- Joins the output of a robot's forearm-roll reducer to the wrist casting, and gives a shaft seal its running face.
- Datum: the reducer's output face, outward positive.
- Output: 76 mm across, eight M5 on a 62 mm circle. The fixed case round it is 90 mm across and ends 4 mm behind the face.
- Wrist: its back face lies at 15 mm, with an 80 mm pilot bore 5 mm deep, and eight M5 screws arrive from its side on a 121 mm circle, in four pairs: 41° within a pair, 90° from pair to pair. A bearing sleeve inside the wrist, 38 × 46 mm, ends at 18 mm, and this piece must hold it against its bearing.
- Seal: 100 × 120 × 8 mm, from −6 to 2 mm. Its fixed ring ends at 3 mm.
- A 20 mm shaft turns through the middle.
- 137 N m peak torque, 75 N m bending at rest, 330°/s. Mortar dust outside.
- 40 a year.

Dust under a seal lip cuts a groove in soft metal, so this piece is steel. C45 can be hardened just where the lip runs: the 100 mm land is induction-hardened, then plunge-ground so that no spiral pumps grease out.

The rest is turned from bar. The land runs from −10 to 5 mm, wider than the seal on both sides. Its skirt is bored to 92 mm and passes over the 90 mm case with 1 mm to spare. Behind the land the flange widens to 132 mm and is 10 mm thick, all of it thread for the wrist's M5 screws. It stays 2 mm clear of the fixed ring.

A recess 3 mm deep centres it on the output, and a spigot 3 mm high centres the wrist. Its end only just meets the bearing sleeve, at 15 + 3 = 18 mm, so a shim between sleeve and bearing, picked at assembly, takes up the play and lets the spigot clamp them. The output screws' heads are sunk. At peak torque each carries 137 / (8 × 0.031) = 550 N, which friction holds. The bore is 24 mm, 2 mm clear of the shaft all round.

The model, in CadQuery:

```python
"""Roll flange."""

import math
import cadquery as cq

FORE_L = 670
CLEAR = {3: 3.4, 4: 4.5, 5: 5.5, 6: 6.6, 8: 9, 10: 11, 12: 13.5, 16: 17.5, 20: 22}
SINK = {3: 6, 4: 8, 5: 10, 6: 11, 8: 15, 10: 18, 12: 20}
LEAD_IN = 0.5
PLAY = 0.04
WAVE_25 = dict(seat=24, out=76, out_pcd=62, out_count=8, out_screw=5)
FORE_END = 400
HOUSING_L = 55
SEAL = (100, 120, 8)
NECK_X = -176
NECK_R = 66
NECK_PCD = 121
NECK_PILOT = 80


def circle_of(count, pcd, start=0):
    return [polar(pcd / 2, start + 360 * k / count) for k in range(count)]


def polar(radius, angle):
    return radius * math.cos(math.radians(angle)), radius * math.sin(math.radians(angle))


def broken(profile, size=LEAD_IN):
    """A counter-clockwise turned profile with its square outside corners chamfered."""
    out = []
    for a, b, c in zip(profile[-1:] + profile[:-1], profile, profile[1:] + profile[:1]):
        u = (cq.Vector(*b) - cq.Vector(*a)).normalized()
        v = (cq.Vector(*c) - cq.Vector(*b)).normalized()
        if u.cross(v).z > 0.999:
            out += [(b[0] - u.x * size, b[1] - u.y * size), (b[0] + v.x * size, b[1] + v.y * size)]
        else:
            out.append(b)
    return out


A4_FACE = FORE_END + HOUSING_L + WAVE_25["seat"]
ROLL_T = FORE_L + NECK_X - A4_FACE
OUTPUT_BOLTS = circle_of(WAVE_25["out_count"], WAVE_25["out_pcd"], 180 / WAVE_25["out_count"])
NECK_BOLTS = [spot for b in (-20.5, 20.5) for spot in circle_of(4, NECK_PCD, 45 + b)]  # each pair is spread, so that a straight driver passes the bosses of the wrist casting
ROLL_PROFILE = broken([
    (12, 0),
    (WAVE_25["out"] / 2 + PLAY / 2, 0),
    (WAVE_25["out"] / 2 + PLAY / 2, -3),
    (46, -3),
    (46, -10),
    (SEAL[0] / 2, -10),
    (SEAL[0] / 2, 5),
    (NECK_R, 5),
    (NECK_R, ROLL_T),
    ((NECK_PILOT - PLAY) / 2, ROLL_T),
    ((NECK_PILOT - PLAY) / 2, ROLL_T + 3),
    (12, ROLL_T + 3),
])

piece = cq.Workplane("XZ").polyline(ROLL_PROFILE).close().revolve(360, (0, 0), (0, 1))

# A4 output screws
screw = WAVE_25["out_screw"]
piece = (
    piece.faces(">Z").workplane(origin=(0, 0, 0))
    .pushPoints(OUTPUT_BOLTS)
    .cboreHole(CLEAR[screw], SINK[screw], screw + 1)
)

# neck screws
piece = (
    piece.faces(">Z").workplane(offset=-3, origin=(0, 0, 0))
    .pushPoints(NECK_BOLTS)
    .hole(5, ROLL_T - 5)
)

result = piece
```
